This is the forearm of a six-axis plastering robot, 12 a year. Its datum is the point where the roll axis meets the roll bearing's face. There it is centred on 76.2 mm and held by eight M6 screws on an 89 mm circle. The bend axis crosses 496 mm further on. The wrist between its supports is 128 mm wide; its drive and its trunnion each need a 44 mm bore and screws on a 56 mm circle. Two 60 mm square motors, 110 mm long, lie crosswise 66 mm above the roll axis, at 99 and 214 mm, with their shafts to opposite sides. Each drives a belt to the bend axis, 76 to 87 mm from the middle plane. A plaster hose with a 42 mm end fitting passes along the roll axis. The peak load is 1 kN, 200 mm beyond the bend axis. Plaster and water splash it.

Motors and hose need rooms inside one stiff body, and the belts run along its sides. That points to a hollow casting: aluminium A356, sand cast, treated to T6 and machined.

The body is 152 mm wide and open at both sides, so the motors go in from outside and the cores have large supports. Separate covers close it, and the belts run in them, just outside the body. A 6 mm floor keeps the motors apart from the hose, with a hatch for their plugs. The hose enters through a 51 mm passage.

The fork's raw cheeks are 136 mm apart. Only two bosses inside are machined, to 132 mm, so the rough faces stay clear of the wrist.

At the bearing the load makes 1 kN × 0.696 m = 0.7 kN m. The most loaded of the eight screws sees 4 × 700 / (8 × 0.089) = 3.9 kN, and has 12 mm of thread. Three pairs of holes in the side walls take the studs that clamp the casting for milling. The pair in the fork's cheeks is tapped M6, and set screws close it afterwards, to keep plaster and water from the belts.

The part in CadQuery (millimetres):

```python
"""Forearm. x runs along the roll axis from a point over the elbow axis, and z is up; the brief's datum, on the roll bearing's face, is at x = 299."""

import math
import cadquery as cq

FORE_LINK = 795
STOCK = 3
BARREL_X = (135, 299)
ROLL_BEARING, ROLL_PCD = (76.2, 145.8, 16), (89, 133)  # crossed roller ring XU 060111
PASSAGE_D = 50
FORE_X0 = 303
FORE_HALF = 76
FORE_TOP = 112
FORE_LOW = -24
FORE_END_R = 52
FORE_RIM = 10
FORE_WEB = 58
FORE_WALL = 6
FORK_X, FORK_HALF, FORK_RELIEF, CHEEK_BORE, CHEEK_PCD = (572, 678), 66, 2, 44, 56  # the cast cheeks stand back from their two machined bosses
B_MOTOR_X = 512.6
T_MOTOR_X = 398
WRIST_MOTOR_Z = 66
MOTOR_PLATE = (100, 66)
SIDES = (-1, 1)


def spot(axis, w, u=0, v=0):
    """The point at w along the axis; (u, v) are (y, z) for x, (x, z) for y and (x, y) for z."""
    return {"x": (w, u, v), "y": (u, w, v), "z": (u, v, w)}[axis]


def across(axis, w):
    return cq.Workplane({"x": "YZ", "y": "XZ", "z": "XY"}[axis], origin=spot(axis, w))


def ring(n, pcd, first=0, at=(0, 0)):
    return [(at[0] + pcd / 2 * math.cos(a), at[1] + pcd / 2 * math.sin(a)) for a in (math.radians(first + 360 * k / n) for k in range(n))]


def tangent(point, centre, r, side):
    """Where a line from the point touches the circle."""
    du, dv = point[0] - centre[0], point[1] - centre[1]
    a = math.atan2(dv, du) + side * math.acos(r / math.hypot(du, dv))
    return centre[0] + r * math.cos(a), centre[1] + r * math.sin(a)


def oblong(u0, u1, v0, v1, r=0):
    s = cq.Sketch().push([((u0 + u1) / 2, (v0 + v1) / 2)]).rect(abs(u1 - u0), abs(v1 - v0)).reset()
    return s.vertices().fillet(r).reset() if r else s


def square(w, r=0, at=(0, 0)):
    return oblong(at[0] - w / 2, at[0] + w / 2, at[1] - w / 2, at[1] + w / 2, r)


def circle(d, at=(0, 0)):
    return cq.Sketch().push([at]).circle(d / 2).reset()


def pad(sketch, axis, a, b):
    """Extrudes a sketch from a to b along the axis."""
    return across(axis, a).placeSketch(sketch).extrude(a - b if axis == "y" else b - a)


def block(x0, x1, y0, y1, z0, z1):
    return pad(oblong(x0, x1, y0, y1), "z", z0, z1)


PITCH = {3: 0.5, 4: 0.7, 5: 0.8, 6: 1, 8: 1.25, 10: 1.5, 12: 1.75, 16: 2, 20: 2.5}
TAP_DRILL = {3: 2.5, 4: 3.3, 5: 4.2, 6: 5, 8: 6.8, 10: 8.5, 12: 10.2, 16: 14, 20: 17.5}
CLEAR = {3: 3.4, 4: 4.5, 5: 5.5, 6: 6.6, 8: 9, 10: 11, 12: 13.5, 16: 18}


def bores(wall, axis, a, b, points):
    """Revolves a list of (radius, depth) at each point, from a towards b."""
    tool = cq.Workplane("XZ").polyline([(0, 0), *wall]).close().revolve(360, (0, 0, 0), (0, 1, 0)).val()
    way = spot(axis, 1 if b > a else -1)
    return cq.Workplane().newObject([tool.moved(cq.Location(cq.Plane(spot(axis, a, *p), normal=way))) for p in points])


def tapped(m, axis, a, b, points, blind=True):
    r, depth = TAP_DRILL[m] / 2, abs(b - a)
    end = depth + 3 * PITCH[m]
    tip = [(r, depth), (r, end), (0, end + 0.3 * TAP_DRILL[m])] if blind else [(0, depth)]
    return bores([(m / 2, 0), (m / 2, depth), *tip], axis, a, b, points)


def drilled(d, axis, a, b, points):
    return bores([(d / 2, 0), (d / 2, abs(b - a)), (0, abs(b - a))], axis, a, b, points)


def cleared(m, axis, a, b, points):
    """Clearance holes."""
    return drilled(CLEAR[m], axis, a, b, points)


def seat(d, axis, a, b, at=(0, 0), lead=0.5):
    """A bored seat with a flat floor and a lead-in."""
    r, depth = d / 2, abs(b - a)
    mouth = [(r + lead, 0), (r, lead)] if lead else [(r, 0)]
    return bores([*mouth, (r, depth), (0, depth)], axis, a, b, [at])


ROLL_POINTS = ring(8, ROLL_PCD[0], 22.5)
WRIST_AT = (FORE_LINK, 0)
KNEE_TOP, KNEE_LOW = (585, FORE_TOP), (610, FORE_LOW)
FORE_COVER_POINTS = [(FORE_X0 + 5.5, 55), (356, FORE_TOP - 5.5), (460, FORE_TOP - 5.5), (560, 106), (655, 87), (750, 60), (FORE_LINK + FORE_END_R - 5, 0), (725, -36.7), (635, -22.7),
                     (540, FORE_LOW + 5), (430, FORE_LOW + 5), (325, FORE_LOW + 5)]
MOTOR_SIDES = ((1, B_MOTOR_X), (-1, T_MOTOR_X))
PLATE_SCREW_X, CHEEK_Y = 41, FORK_HALF + FORE_WALL
WAVE_SCREWS, TRUNNION_SCREW_COUNT = 10, 6
ROOM_FLOOR = (26, 32)
HATCH_X = (T_MOTOR_X + 30, B_MOTOR_X - 29)
HATCH_POINTS = [(x, s * 36) for x in (HATCH_X[0] - 8, HATCH_X[1] + 8) for s in SIDES]
CLAMP_POINTS = [(334, 55), (455, 88), (FORE_LINK - 44, 11)]


def forearm_holes():
    holes = [drilled(TAP_DRILL[6], "y", s * (FORE_WEB - 2), s * (FORE_WEB - 2 - FORE_WALL), CLAMP_POINTS[:2]) for s in SIDES]
    holes += [tapped(6, "y", s * (CHEEK_Y + FORK_RELIEF), s * (FORK_HALF + FORK_RELIEF), CLAMP_POINTS[2:], blind=False) for s in SIDES]
    holes += [
        seat(ROLL_BEARING[0], "x", BARREL_X[1], BARREL_X[1] + 4.5),
        tapped(6, "x", BARREL_X[1], BARREL_X[1] + 14, ROLL_POINTS),
        tapped(4, "z", *ROOM_FLOOR, HATCH_POINTS, blind=False),
        cleared(4, "y", CHEEK_Y, FORK_HALF, ring(WAVE_SCREWS, CHEEK_PCD, 0, WRIST_AT)),
        tapped(4, "y", -CHEEK_Y, -FORK_HALF, ring(TRUNNION_SCREW_COUNT, CHEEK_PCD, 0, WRIST_AT), blind=False),
    ]
    for s in SIDES:
        for blind in (True, False):
            points = [at for at in FORE_COVER_POINTS if (at[0] < FORK_X[1]) == blind]
            holes.append(tapped(4, "y", s * FORE_HALF, s * (FORK_HALF + FORK_RELIEF), points, blind=blind))
    for s, x in MOTOR_SIDES:
        holes += [
            seat(70, "y", s * FORE_HALF, s * CHEEK_Y, WRIST_AT, 0),
            seat(CHEEK_BORE, "y", s * CHEEK_Y, s * (FORK_HALF - 2), WRIST_AT),
            tapped(5, "y", s * FORE_WEB, s * (FORE_WEB - FORE_WALL - 2), [(x + k * PLATE_SCREW_X, WRIST_MOTOR_Z) for k in SIDES], blind=False),
        ]
    return holes


def fore_outline(inset=0):
    top, low = tangent(KNEE_TOP, WRIST_AT, FORE_END_R, -1), tangent(KNEE_LOW, WRIST_AT, FORE_END_R, 1)
    wire = (
        cq.Workplane()
        .moveTo(*top)
        .lineTo(*KNEE_TOP)
        .lineTo(343, FORE_TOP)
        .lineTo(FORE_X0, 76)
        .lineTo(FORE_X0, FORE_LOW)
        .lineTo(*KNEE_LOW)
        .lineTo(*low)
        .threePointArc((FORE_LINK + FORE_END_R, 0), top)
        .close()
        .val()
    )
    for corner, r in ((KNEE_TOP, 300), (KNEE_LOW, 400), ((343, FORE_TOP), 22), ((FORE_X0, 76), 18), ((FORE_X0, FORE_LOW), 16)):
        nearest = min(wire.Vertices(), key=lambda v: math.hypot(v.X - corner[0], v.Y - corner[1]))
        wire = wire.fillet2D(r, [nearest])
    return cq.Sketch().face(wire.offset2D(-inset)[0] if inset else wire)


def fork_slot(more, z0, z1):
    half, end = FORK_HALF + more, FORE_LINK + 100
    return (
        across("z", z0)
        .moveTo(FORK_X[1], 0)
        .ellipseArc(FORK_X[1] - FORK_X[0] + more, half, 90, 270, startAtCurrent=False)
        .lineTo(end, -half)
        .lineTo(end, half)
        .close()
        .extrude(z1 - z0)
    )


def motor_pad(x, more=0):
    return oblong(x - MOTOR_PLATE[0] / 2 - more, x + MOTOR_PLATE[0] / 2 + more, WRIST_MOTOR_Z - MOTOR_PLATE[1] / 2 - more, WRIST_MOTOR_Z + MOTOR_PLATE[1] / 2 + more, 7 + more)


def cast_forearm():
    inner, root = FORE_WEB - FORE_WALL - 2, 321
    rim = fore_outline(FORE_RIM)
    belt_rooms = (
        pad(rim, "y", -(FORE_WEB - 2), -100)
        .union(pad(rim, "y", FORE_WEB - 2, 100))
        .cut(fork_slot(FORK_RELIEF + FORE_WALL, -100, 200))
        .cut(block(FORE_X0 - 10, root, -100, 100, -100, 200))
    )
    middle = (
        pad(fore_outline(FORE_WALL + 1), "y", -inner, inner)
        .union(block(root, FORK_X[1], -inner, inner, -100, 30))
        .cut(fork_slot(FORK_RELIEF + FORE_WALL, 26, 200))
        .cut(block(root, FORK_X[1], -100, 100, *ROOM_FLOOR))  # floor of the motor room, over the hose's way
        .cut(block(FORE_X0 - 10, root, -100, 100, -100, 200))
        .cut(block(FORK_X[1], FORE_LINK + 100, -100, 100, -100, 200))
    )
    p = (
        pad(fore_outline(), "y", -FORE_HALF - STOCK, FORE_HALF + STOCK)
        .union(pad(circle(148), "x", FORE_X0 - 1, root).faces(">X").edges().fillet(3))
        .union(pad(circle(108), "x", BARREL_X[1] - STOCK, FORE_X0))
    )
    for s in SIDES:
        gusset = across("y", s * inner).polyline([(root - 4, -50), (root + 60, FORE_LOW + 2), (root - 4, FORE_LOW + 2)]).close().extrude(-s * 8)
        p = p.union(gusset)
    p = p.cut(belt_rooms).cut(middle).cut(fork_slot(FORK_RELIEF, -100, 200))
    for s, x in MOTOR_SIDES:
        p = p.union(pad(motor_pad(x, 0.5), "y", s * (FORE_WEB - 3), s * (FORE_WEB + 2)))
        p = p.union(pad(circle(66, WRIST_AT), "y", s * (FORK_HALF - 2), s * CHEEK_Y))
    for _, x in MOTOR_SIDES:
        p = p.cut(pad(square(63, 5, (x, WRIST_MOTOR_Z)), "y", -FORE_WEB - 5, FORE_WEB + 5))
    return (
        p.cut(pad(oblong(*HATCH_X, -44, 44, 8), "z", 20, 36))  # hatch between the two motors' sockets
        .cut(pad(circle(PASSAGE_D + 1), "x", BARREL_X[1] - STOCK, root + 2))
        .cut(pad(oblong(-38, 38, -7, 7, 4), "x", BARREL_X[1] - STOCK, root + 2))  # their leads lie in open notches
        .cut(pad(circle(CHEEK_BORE - 5, WRIST_AT), "y", -100, 100))
    )


def forearm_faces():
    return ([(fore_outline(-1), "y", s * (FORE_HALF + STOCK), s * FORE_HALF) for s in SIDES] + [(motor_pad(x, 1), "y", s * (FORE_WEB + 2), s * FORE_WEB) for s, x in MOTOR_SIDES]
            + [(circle(110), "x", BARREL_X[1] - STOCK, BARREL_X[1])] + [(circle(67, WRIST_AT), "y", s * (FORK_HALF - 2), s * FORK_HALF) for s in SIDES])


result = cast_forearm()
for face in forearm_faces():
    result = result.cut(pad(*face))
for hole in forearm_holes():
    result = result.cut(hole)
```
